- Job: joins a fork to a servo's output horn on a vertical axis of a 4.4 kg walking robot, and passes weight and tilt into a bearing ring instead of the servo's shaft.
- Datum: the horn's face, z = 0, on the axis.
- Horn: 22 mm across, pilot 6 mm and 2 mm high, eight M2 threads on a 16 mm circle.
- Bearing: crossed-roller ring, bore 20 mm, inner race 25.5 mm outside, from z = 0.3 to 5.3. It is bonded where the horn centres it.
- Fork: underside at z = 6.5, base 3 or 4 mm thick, centre hole 6.1 mm, four 2.4 mm holes on the same 16 mm circle. Its screws run through to the horn.
- Loads: 9 N m tilt, 3.6 N m about the axis, 37 N weight plus footfall shocks.
- Twelve a year.

Everything here is round about one axis, so the hub is turned from 6061-T6 bar and then drilled. The body is 19.98 mm h7, which leaves 0.02 mm for retaining compound in the 20 mm bore.

A 6.1 mm recess, 3 mm deep, takes the horn's pilot; a 6 mm spigot, 1.5 mm high, centres the fork. Both sit on the same axis, so the hub aligns servo, ring and fork.

Four 2.4 mm holes let the fork's screws clamp fork, hub and horn together. At 3.6 N m each screw position carries 3600 / (4 x 8) = 113 N. The holes leave 0.8 mm of wall to the outside, which the bonded ring backs up.

A 22 mm rim starts at z = 5.5, 0.2 mm above the ring. It does not set the height, because the horn does. It only catches the fork on the inner race if the bond lets go.

The model, in build123d:

```python
"""Yaw hub. Carries a fork in the crossed-roller ring, which takes the weight and the tilting moment off the servo's shaft.
It is bonded into the ring where the horn puts it, so its rim stands clear and is only a catch"""

import math
from collections import namedtuple
from build123d import *

Servo = namedtuple("Servo", "half near far thick ear core chamfer horn circle pilot screw plug idler")
SMALL = Servo(half=15.5, near=11, far=35, thick=31, ear=3.5, core=10.5, chamfer=3, horn=22, circle=16, pilot=6, screw=2, plug=22.5, idler=12)  # Dynamixel DX-117
PILOT_RISE = 2
HORN_SCREWS = range(45, 360, 90)
CLEAR = {2: 2.4, 2.5: 2.9, 3: 3.4}
PLAY = 0.1
LEAD_IN = 0.3
BOND_GAP = 0.02
YAW_BORE = 20
HUB_D = YAW_BORE - BOND_GAP
YAW_BOSS_H = 5.3
HUB_H, HUB_RIM, HUB_RIM_Z, HUB_SPIGOT = 6.5, 22, YAW_BOSS_H + 0.2, 1.5


def polar(r, degrees):
    return Vector(r * math.cos(math.radians(degrees)), r * math.sin(math.radians(degrees)))


def anticlockwise(points):
    area = sum(a[0] * b[1] - b[0] * a[1] for a, b in zip(points, [*points[1:], points[0]]))
    return list(points) if area > 0 else list(reversed(points))


def outline(points, radius=0):
    """A polygon with round corners; a third number in a point is that corner's own radius."""
    points = anticlockwise(points)
    with BuildSketch() as shape:
        Polygon(*[p[:2] for p in points], align=None)
        radii = {p[:2]: p[2] if len(p) > 2 else radius for p in points}
        for r in sorted(set(radii.values()) - {0}):
            fillet([v for v in shape.vertices() if any(math.dist((v.X, v.Y), p) < 1e-6 for p in radii if radii[p] == r)], r)
    return shape.sketch


def dots(points, d):
    with BuildSketch() as shape:
        with Locations(*points):
            Circle(d / 2)
    return shape.sketch


def horn_holes(servo, centre=(0, 0), angles=HORN_SCREWS):
    return [tuple(Vector(*centre) + polar(servo.circle / 2, angle))[:2] for angle in angles]


def turned(points):
    """The half section (r, z) of a round piece, on the XZ plane."""
    return Plane.XZ * outline(points)


r, spigot, top = HUB_D / 2, SMALL.pilot / 2, HUB_H + HUB_SPIGOT
with BuildPart() as hub:
    revolve(turned([(0, 0), (r - LEAD_IN, 0), (r, LEAD_IN), (r, HUB_RIM_Z), (HUB_RIM / 2, HUB_RIM_Z), (HUB_RIM / 2, HUB_H), (spigot, HUB_H), (spigot, top - LEAD_IN), (spigot - LEAD_IN, top), (0, top)]), Axis.Z)
    extrude(dots([(0, 0)], SMALL.pilot + PLAY), PILOT_RISE + 1, mode=Mode.SUBTRACT)
    extrude(dots(horn_holes(SMALL), CLEAR[2]), HUB_H, mode=Mode.SUBTRACT)

result = hub.part
```
